Air, CO2 and nitrogen at 2 bar reach a cell-culture cabinet here; four bought valves meter them. Sizes in mm from the roof outlet's centre: x right, y back, z up from the roof.
- Valves: M12 × 1, thread 6 long, body 24 across and 34 high. Each 7 mm plunger shuts on a seat 14 below the valve's mounting face and lifts 1.5.
- Three G1/8 inlets face back at x −28, 0, 28, z 21.5.
- The three gases share the roof outlet, 5 across, sealed by a 12 × 2 O-ring.
- The fourth valve sends nitrogen to a G1/8 port facing forward.
- Unvalved nitrogen leaves by an M6 elbow.
- Four M4 × 40 screws hold the part down, in threads in the 10 mm roof at x −14 and 42, y −13 and 19.
- 50 L/min through each valve.
- 74 of height under the cover. 80 a year.

One block replaces a nest of tees and tube joints, each of which could leak. It is 114 × 45 × 32 mm, milled from aluminium 6061, with the valves in a row at 28 mm pitch so that their 24 mm bodies clear. With a valve on top it stands 66 mm high, under the 74 available.

The CO2 valve shuts a 1.7 mm orifice, the other three 1.5 mm each. At 3 bar absolute, 1.77 mm² passes about 1.77 × 3 × 0.2 × 0.8 = 0.85 L/s, or 51 L/min, of air or nitrogen. CO2 is denser and passes only 0.79 times that volume, so 1.5 mm would give it 40 L/min, 10 L/min short. Its 1.7 mm passes enough: 2.27 × 3 × 0.2 × 0.8 × 0.79 = 0.86 L/s, or 52 L/min. The cavity floor is sunk 0.5 mm round the orifice, which leaves a raised seat 0.5 mm wide for the plunger to close on.

A gallery drilled 75 mm in from the left joins the first three orifices to the outlet and stops short of the fourth. Its mouth is plugged. A 5 mm cross hole from the right links the nitrogen cavity to the fourth valve and to the elbow. Every passage is a straight hole for a stock drill.

The model, in build123d:

```python
"""Manifold. The origin is the centre of the block's underside, on the roof; the roof outlet's centre is at x -14, y -3."""

from build123d import *

M4_FREE = 4.5
G18 = 9.73
TAP_DEPTH, DRILL_DEPTH = 11.5, 14  # defaults for blind M4 holes, of which this part has none
MANIFOLD = (114, 45, 32)
VALVE_X = (-42, -14, 14, 42)  # air, CO2, nitrogen, airlock purge
VALVE_SEAT = 18
INLET_Z = 21.5
PURGE_Z = 9
ORIFICES = (1.5, 1.7, 1.5, 1.5)  # CO2 is denser, and needs a wider one for 50 L/min at 2 bar
NOZZLE_H, NOZZLE_LAND = 0.5, 0.5  # each plunger shuts on a narrow raised seat round its orifice
GAS_OUTLET, OUTLET_D, GAS_ORING_SEAT, GALLERY_DEPTH = (VALVE_X[1], -3), 5, (16, 1.6), 75
PORT_DEPTH, CROSS_DEPTH, PORT_THREAD = 10.5, 38.3, 7.5
MANIFOLD_SCREWS = [(x, y) for x in (-28, 28) for y in (-16, 16)]
FORE = Rot(90, 0, 0)
AFT = Rot(-90, 0, 0)
RIGHT = Location(Plane.YZ)
LEFT = RIGHT * Rot(0, 180, 0)
CUT = Mode.SUBTRACT


def block(size, z0, z1, at=((0, 0),), mode=Mode.ADD):
    with Locations(*[(x, y, (z0 + z1) / 2) for x, y in at]):
        Box(*size, z1 - z0, mode=mode)


def peg(d, z0, z1, at=((0, 0),), mode=Mode.ADD):
    with Locations(*[(x, y, (z0 + z1) / 2) for x, y in at]):
        Cylinder(d / 2, z1 - z0, mode=mode)


def blind_threads(mouths, d=4, core=3.3, thread=TAP_DEPTH, depth=DRILL_DEPTH):
    """Tapped holes that run along -z of each mouth."""
    with Locations(*mouths):
        peg(d, -thread, 0, mode=CUT)
        peg(core, -depth, 0, mode=CUT)


VALVES = [(x, 0) for x in VALVE_X]
VALVE_PORTS = [Pos(x, MANIFOLD[1] / 2, INLET_Z) * AFT for x in VALVE_X]
GAS_PORTS = VALVE_PORTS[:3] + [Pos(VALVE_X[3], -MANIFOLD[1] / 2, PURGE_Z) * FORE]
CROSS_PORT = Pos(MANIFOLD[0] / 2, 0, INLET_Z) * RIGHT * Rot(0, 0, 180)  # it leads nitrogen on to the fourth valve and the elbow
GALLERY = Pos(-MANIFOLD[0] / 2, 0, PURGE_Z) * LEFT  # plugged: it joins the first three valves' orifices


def valve_block(ports, galleries, orifices):
    with BuildPart() as body:
        block(MANIFOLD[:2], 0, MANIFOLD[2])
        blind_threads([Pos(*p, MANIFOLD[2]) for p in VALVES], 12, 11, PORT_THREAD, MANIFOLD[2] - VALVE_SEAT + NOZZLE_H)
        blind_threads(ports, G18, 8.8, PORT_THREAD, PORT_DEPTH)
        for gallery in galleries:
            blind_threads([gallery], G18, 8.8, PORT_THREAD, GALLERY_DEPTH)
        with Locations(*ports):
            peg(4, -MANIFOLD[1] / 2 - 2, 0, mode=CUT)
        for valve, d in zip(VALVES, orifices):
            peg(d + 2 * NOZZLE_LAND, VALVE_SEAT - NOZZLE_H, VALVE_SEAT, [valve])
            peg(d, PURGE_Z, VALVE_SEAT, [valve], CUT)
        peg(M4_FREE, 0, MANIFOLD[2], MANIFOLD_SCREWS, CUT)
    return body.part


with BuildPart() as manifold:
    add(valve_block(GAS_PORTS, [GALLERY], ORIFICES))
    blind_threads([CROSS_PORT], 6, 5, PORT_THREAD, CROSS_DEPTH)
    for d, depth in (GAS_ORING_SEAT, (OUTLET_D, PURGE_Z)):
        peg(d, 0, depth, [GAS_OUTLET], CUT)
    with Locations((*GAS_OUTLET, PURGE_Z)):  # the drill's point
        Cone(OUTLET_D / 2, 0, 0.3 * OUTLET_D, align=(Align.CENTER, Align.CENTER, Align.MIN), mode=CUT)

result = manifold.part
```
